A screw cap closes the filler of a drone's pesticide tank, and a gasket has to seal it. The tank is a plastic moulding, so its rim is not perfectly flat.

From the centre of the rim, with z along the neck: the neck is 118 mm outside, and its outer edge is rounded to 4 mm, so the flat ends at 110 mm diameter. A strainer basket hangs in the mouth; its lip is 99.4 mm across and stands 1 mm above the rim. The cap's inside is flat, with a wall of 119.8 mm bore round it.

People close the cap by hand with wet gloves, so sealing should take only about 100 N. The gasket must stay in the cap when it is unscrewed, many times a day. The drone tilts and shakes with the tank full. We need 3,000 a year.

With only 100 N and an uneven rim, solid rubber would touch in places and leak in others. Closed-cell foam gives way easily and doesn't soak up liquid. As a flat ring it is cut from sheet on a steel-rule die.

The hole is 102 mm, so the ring lies outside the basket's lip and seals on the neck itself, on the flat between 102 and 110 mm. The outside is 120.6 mm, 0.8 mm more than the cap's bore. That centres the ring, but doesn't hold it: foam that 100 N squeeze by 30% on this flat has a stiffness of only about 0.25 MPa, so its edge presses on the wall with about 0.3 N in all, and a steel-rule die can miss the size by as much as the 0.8 mm. Held by its edge alone, a ring that sticks to the wet rim would stay behind when the cap is unscrewed. So the foam is ordered with a self-adhesive back, which grips the cap's flat inside over the ring's whole width. Common adhesives hold poorly on the cap's polypropylene, so it has to be one made for such plastics, and the ring is pressed into a clean, dry cap.

It is 3 mm thick. Squeezed by about 30% it is still 2.1 mm, which keeps the cap clear of the 1 mm lip and leaves enough travel for an uneven rim.

The part in OpenSCAD (millimetres):

```openscad
// Cap gasket. Closed-cell foam, which about 100 N squeeze; its self-adhesive back grips the cap.

$fn = 192;

NECK_D = 118;
NECK_MOUTH = 92;
BASKET_LIP = 4;
GASKET_T = 3;
THREAD_PLAY = 0.9;
CAP_BORE = NECK_D + 2 * THREAD_PLAY;
GASKET_D = [NECK_MOUTH + 2 * BASKET_LIP + 2, CAP_BORE + 0.8];  // it seats on the neck, outside the basket's rim

module gasket() {
    linear_extrude(GASKET_T)
        difference() {
            circle(d = GASKET_D[1]);
            circle(d = GASKET_D[0]);
        }
}

gasket();
```
